A hand-switched magnet clamp for a drilling machine needs a body that holds its magnets and leads their flux into the work. Datum is the middle of the face on the work, z upwards. Five fixed discs, 48 mm in diameter and 25 high and magnetised across the body, stand 54 mm apart along x. Above each, an equal disc, from z = 33.5, turns in a brass cup of 50 mm, whose 57 mm gear lies between z = 64 and 72. A lid closes the top at z = 78, held by three M5x55 screws from below at (27, ±25) and (-27, 25). The body swings on two 12 mm pins along x, at z = 66, between cheeks 336 mm apart; each pin carries up to 2.2 kN. Each clamp should pull 10 kN on thick plate, among chips and coolant. Two per machine make 300 a year.

The side walls are the magnetic poles, so the body is mild steel S235, milled from solid and nickel-plated against coolant. It is 332 mm long, 72 wide and 78 high.

Steel between the two poles would short them. A groove 32 mm wide and 6.5 deep parts them underneath and leaves only 1.5 mm of floor below the magnets. A 12 mm hole cuts each web between neighbouring bores, and a pocket 54 mm deep hollows each end.

Two poles of 298 by 20 mm remain. At an estimated 1.6 T they pull about 12 kN, which a test must confirm.

Each pair of discs has a stepped bore: 48.2 mm for the fixed magnet, 50.1 mm above it as the cup's bearing. One long pocket, 59 mm wide, takes all five gears. The pins are pressed 23 mm deep, where 2.2 kN gives 2,200 / (12 × 23) = 8 MPa on average, and about 55 MPa at the mouth because the pin overhangs.

The model, in OpenSCAD:

```openscad
// Magnet housing.

$fn = 96;
eps = 0.01;

PIVOT_Z = 66;
PIVOT_D = 12;
ARRAY_LENGTH = 332;
ARRAY_WIDTH = 72;
ARRAY_TOP = 78;
POLE_LENGTH = 298;
POLE_HEIGHT = 8;
POLE_GAP = [32, 6.5];  // width, depth
FLUX_POCKET = [136, 163, 54];  // from, to, depth: it keeps the ends from shorting the poles
MAGNET_D = 48;
MAGNET_HEIGHT = 25;
MAGNET_PITCH = 54;
CUP_D = 50;
MAGNET_SPOTS = [for (k = [-2:2]) [k * MAGNET_PITCH, 0]];
WEB_HOLE_D = 12;
WEB_HOLES = [for (k = [-2:1]) [(k + 1 / 2) * MAGNET_PITCH, 0]];  // they part the webs between the bores, which would short the poles
MAGNET_GEAR_Z = [64, 72];
MAGNET_HUB_Z = 58.5;
GEAR_POCKET_WIDTH = 59;
LID_SCREWS = [[27, -25], [-27, 25], [27, 25]];
LID_SCREW_Z = 30;
PINCH = 0.03;
PIVOT_DEPTH = 23;
FLUX_POCKET_R = 9;

end = ARRAY_LENGTH / 2;
half = ARRAY_WIDTH / 2;

module profile() {
    right = [[POLE_LENGTH / 2, 0], [POLE_LENGTH / 2, POLE_HEIGHT], [end, POLE_HEIGHT], [end, ARRAY_TOP]];
    left = [for (i = [len(right) - 1:-1:0]) [-right[i][0], right[i][1]]];
    polygon(concat(right, left));
}

module flux_pockets() {
    pocket_x = (FLUX_POCKET[0] + FLUX_POCKET[1]) / 2;
    dx = (FLUX_POCKET[1] - FLUX_POCKET[0]) / 2 - FLUX_POCKET_R;
    dy = POLE_GAP[0] / 2 - FLUX_POCKET_R;
    for (side = [-1, 1])
        translate([side * pocket_x, 0, -eps])
            linear_extrude(FLUX_POCKET[2] + eps)
                hull()
                    for (x = [-dx, dx], y = [-dy, dy])
                        translate([x, y]) circle(r = FLUX_POCKET_R);
}

module holes(spots, d, from, to) {
    for (spot = spots)
        translate([spot[0], spot[1], from])
            cylinder(d = d, h = to - from);
}

module housing() {
    difference() {
        rotate([90, 0, 0])
            linear_extrude(2 * half, center = true)
                profile();

        // pole gap
        translate([-end - eps, -POLE_GAP[0] / 2, -eps])
            cube([ARRAY_LENGTH + 2 * eps, POLE_GAP[0], POLE_GAP[1] + eps]);

        // gear pocket
        translate([0, 0, MAGNET_GEAR_Z[0]])
            linear_extrude(ARRAY_TOP - MAGNET_GEAR_Z[0] + eps)
                hull()
                    for (x = [-2, 2] * MAGNET_PITCH)
                        translate([x, 0]) circle(d = GEAR_POCKET_WIDTH);

        flux_pockets();

        // magnet bores
        holes(MAGNET_SPOTS, CUP_D + 0.1, MAGNET_HUB_Z - MAGNET_HEIGHT, ARRAY_TOP + eps);
        holes(MAGNET_SPOTS, MAGNET_D + 0.2, POLE_HEIGHT, ARRAY_TOP + eps);
        holes(WEB_HOLES, WEB_HOLE_D, POLE_HEIGHT, ARRAY_TOP + eps);

        // lid screws, from below
        holes(LID_SCREWS, 10, -eps, LID_SCREW_Z);
        holes(LID_SCREWS, 5.5, -eps, MAGNET_GEAR_Z[0] + eps);

        // pivots
        for (side = [-1, 1])
            translate([side * (end - PIVOT_DEPTH), 0, PIVOT_Z])
                rotate([0, side * 90, 0])
                    cylinder(d = PIVOT_D - PINCH, h = PIVOT_DEPTH + eps);
    }
}

housing();
```
